On the back of a pneumatic glove, small metal brackets stand on plastic plates sewn to the cloth. Each needs a cover, so that stitches and metal edges don't catch on clothes. Heights are from the plate's top face.

- The plate is 15 x 17 mm with 1 mm corner radii. Outside its stitches a rim 1.3 mm wide is free.
- The bracket's base is 1.5 mm thick and up to 11 mm wide. It leaves at one or both of the 15 mm-apart ends and bends up, with a 1.5 mm inside radius, into ears whose inner faces are 16 mm apart.
- A plastic rivet head, 8.2 x 3.8 mm, stands in the middle up to 2.1 mm.
- On some brackets a rubber collar hangs down to 3.5 mm.
- It carries no working load, only knocks and wiping.
- 380,000 a year, all alike.

Everything happens between two heights: the rivet head at 2.1 mm and the collar at 3.5. The cover is 3.2 mm high with a 1 mm roof. That leaves 0.1 mm over the head and 0.3 mm under the collar.

The outline repeats the plate's 15 x 17 mm. Its 1 mm walls stand on the free rim, where they are cemented. Clips would need room that the stitches take up, and with no load glue is enough. The 15 mm length leaves 0.5 mm to each ear and about 0.25 mm to the bend below it.

Both ends have a doorway 11.4 mm wide and 2.2 mm high for the bracket's bends. It suits the widest bracket, so one cover fits all.

At 380,000 a year it is injection-moulded in ABS, which takes a gloss from a polished mould and cements well. The sides have 1 degree of draft, and the mould parts at the rim. A 0.3 mm chamfer takes the sharpness off the top edge.

CAD program (FreeCAD, mm):

```python
"""Anchor block. Covers the bracket's base, the staked head and the stitches; it is cemented to the backing plate's rim and carries no load."""

import math

import FreeCAD as App
import Part
from FreeCAD import Vector

BRACKET_L = 19
END_LEG = (11, 8)
BLOCK_L, BLOCK_W, BLOCK_H, BLOCK_R, BLOCK_WALL, BLOCK_PLAY = 15, 17, 3.2, 1, 1, 0.4
TAPER = math.radians(1)
CHAMFER = 0.3


def centred_box(length, width, height):
    """A box standing on XY, centred on the Z axis."""
    return Part.makeBox(length, width, height, Vector(-length / 2, -width / 2, 0))


def block_room():
    """The room under the block's roof, open at both ends for the bracket's bends."""
    height = BLOCK_H - BLOCK_WALL
    room = centred_box(BLOCK_L - 2 * BLOCK_WALL, BLOCK_W - 2 * BLOCK_WALL, height)
    bends = centred_box(BRACKET_L, END_LEG[0] + BLOCK_PLAY, height)
    return room.fuse(bends).removeSplitter()


def block_outline(inset, z):
    """The block's rounded outline at height z, drawn in by inset all round."""
    x, y = BLOCK_L / 2 - BLOCK_R, BLOCK_W / 2 - BLOCK_R
    r = BLOCK_R - inset
    up = Vector(0, 0, 1)
    return Part.Wire([
        Part.makeCircle(r, Vector(x, y, z), up, 0, 90),
        Part.makeLine(Vector(x, y + r, z), Vector(-x, y + r, z)),
        Part.makeCircle(r, Vector(-x, y, z), up, 90, 180),
        Part.makeLine(Vector(-x - r, y, z), Vector(-x - r, -y, z)),
        Part.makeCircle(r, Vector(-x, -y, z), up, 180, 270),
        Part.makeLine(Vector(-x, -y - r, z), Vector(x, -y - r, z)),
        Part.makeCircle(r, Vector(x, -y, z), up, 270, 360),
        Part.makeLine(Vector(x + r, -y, z), Vector(x + r, y, z)),
    ])


# The chamfer is measured along the tapered sides and along the top
chamfer_z = BLOCK_H - CHAMFER * math.cos(TAPER)
block = Part.makeLoft([
    block_outline(0, 0),
    block_outline(chamfer_z * math.tan(TAPER), chamfer_z),
    block_outline(BLOCK_H * math.tan(TAPER) + CHAMFER, BLOCK_H),
], True, True)

result = block.cut(block_room())
Part.show(result)
```
